At the nose of a small quadcopter this bracket carries the pilot's camera and is exposed to blows in a crash. Its datum lies midway between two 4.5 mm standoffs, 10 mm apart, at the underside of the deck they support; 16.5 mm of each standoff is free below it. The camera, 3.5 g and 14 or 20 mm wide, turns on M2 side screws on an axis 12 mm ahead and 2 mm below. It must tilt by 30 degrees or more, shift a few millimetres forward, and stay where it is set. With the narrow camera, each screw's bush has a 3.2 mm neck, 1.8 mm long, between its shoulder and a 5 mm washer. The deck ends 5.5 mm ahead of the datum at its middle. The narrow camera, when level, reaches 3 mm behind its axis, and its plug, 4 mm wide, 4.2 mm further, just under the deck. The electronics behind want cover from debris. Yearly need: 3,000.

A crash part should give and spring back, so this is TPU. Two sleeves, 6 mm high with 4.3 mm bores, grip the 4.5 mm standoffs, and the deck closes over them, so no screws are needed. A 3.5 mm thick bar joins them to two ears, 20 mm apart, which take the wide camera directly.

Each ear has a 9 x 3.4 mm slot, in which the bush's 3.2 mm neck can shift 2.9 mm forward from the middle. The ear is 2.2 mm thick at its tip and about 2.07 mm at the slot after draft. The neck is 1.8 mm long, so tightening squeezes the ear by about an eighth. That friction holds tilt and position.

A tongue 5 mm wide reaches down and covers most of the 5.5 mm gap between the standoffs. The bracket is injection moulded with 1 degree of draft, and a slide from each side forms the slots.

CAD program (CadQuery, mm):

```python
"""Camera bracket, drawn in its place on the aircraft: the brief's datum is at (-52, 0, 34), the nose points to -x and z is up."""

import math

import cadquery as cq

SKID_T = 5
BOTTOM_T = 2
BAY_H = 27
GUARD_Z = SKID_T + BOTTOM_T
DECK_Z = GUARD_Z + BAY_H
POST_X, POST_Y, SIDE_POST_Y = 52, 5, 50.5
DRAFT = 1  # degrees
QUARTERS = [(-1, -1), (-1, 1), (1, 1), (1, -1)]
POSTS = [(i * POST_X, j * POST_Y) for i, j in QUARTERS] + [(0, -SIDE_POST_Y), (0, SIDE_POST_Y)]
NOSE_X = -57.5
GUARD_H = 10.5
POST_D = 4.5
POST_L = BAY_H
SHANK_L = POST_L - GUARD_H
EDGE_R = 0.5  # on the ears
GRIP = 0.2  # every soft seat is this much under what it holds
SLEEVE_D = 7.6
SLEEVE_BORE = POST_D - GRIP
BAR_H, BAR_T, TONGUE_X, TONGUE_W, TONGUE_T = 6, 3.5, -56.3, 5, 3
EAR_GAP, EAR_T = 20, 2.2  # for cameras 14 to 20 wide
EAR_EDGE = [(-47, DECK_Z - BAR_H, 0), (-68, DECK_Z - BAR_H, 3), (-73.8, 31.8, 2), (-73.8, 35.8, 2), (-60, 35.8, 1), (-59, DECK_Z, 0), (-47, DECK_Z, 0)]  # x, z
TILT_X = -64
TILT_Z = 32
EAR_SLOT_L = 9
EAR_SLOT_W = 3.4


def outline(corners):
    """A sketch through corners (x, y, radius)."""
    face = cq.Face.makeFromWires(cq.Wire.makePolygon([cq.Vector(x, y) for x, y, _ in corners], close=True))
    for x, y, radius in corners:
        if radius:
            corner = min(face.Vertices(), key=lambda v: (v.Center() - cq.Vector(x, y)).Length)
            face = face.fillet2D(radius, [corner])
    return cq.Sketch().face(face.outerWire())


def across_x(corners):
    """The corners and their mirror image in the x axis."""
    return corners + [(x, -y, r) for x, y, r in reversed(corners) if y]


top, reach = max(z for _, z, _ in EAR_EDGE), min(x for x, _, _ in EAR_EDGE) - 1


def section(depth):
    """The drafted outline of the bar and ears, depth below the top."""
    inset = depth * math.tan(math.radians(DRAFT))
    notch, nose, end = TONGUE_X + inset, NOSE_X + inset, reach + inset
    notch_y, inner, outer = TONGUE_W / 2 + 0.3 + inset, EAR_GAP / 2 + inset, EAR_GAP / 2 + EAR_T - inset
    back, sleeve_r = NOSE_X + BAR_T - inset, SLEEVE_D / 2 - inset
    corners = across_x([(notch, notch_y, 0), (nose, notch_y, 0), (nose, inner, 0), (end, inner, 0), (end, outer, 0),
                        (back, outer, 1 - inset), (back, POST_Y + sleeve_r, 0.5 + inset), (sleeve_r - POST_X, POST_Y + sleeve_r, sleeve_r)])
    return outline(corners).moved(cq.Location((0, 0, top - depth)))


side = cq.Workplane("XZ").placeSketch(outline(EAR_EDGE)).extrude(EAR_GAP, both=True)
bracket = cq.Workplane("XY").placeSketch(section(0), section(2 * BAR_H)).loft(ruled=True).intersect(side)
bracket = (
    bracket.faces()
    .filter(lambda face: face.Center().x < NOSE_X - 1 and abs(face.normalAt().y) > 0.9)
    .edges()
    .filter(lambda edge: edge.Center().x < NOSE_X - 1)
    .fillet(EDGE_R)
)

# the tongue shields the gap between the standoffs
tongue = (
    cq.Workplane(cq.Plane((TONGUE_X + 0.2 + TONGUE_T / 2, 0, DECK_Z - BAR_H + 0.5), (1, 0, 0), (0, 0, -1)))
    .placeSketch(cq.Sketch().rect(TONGUE_T, TONGUE_W).vertices().fillet(0.6))
    .extrude(SHANK_L - BAR_H, taper=DRAFT)
)
ear_slot = cq.Workplane("XZ", origin=(TILT_X, 0, TILT_Z)).slot2D(EAR_SLOT_L, EAR_SLOT_W).extrude(EAR_GAP, both=True)
bores = cq.Workplane("XY").pushPoints(POSTS[:2]).circle(SLEEVE_BORE / 2).extrude(DECK_Z)

result = bracket.union(tongue).cut(ear_slot).cut(bores)
```
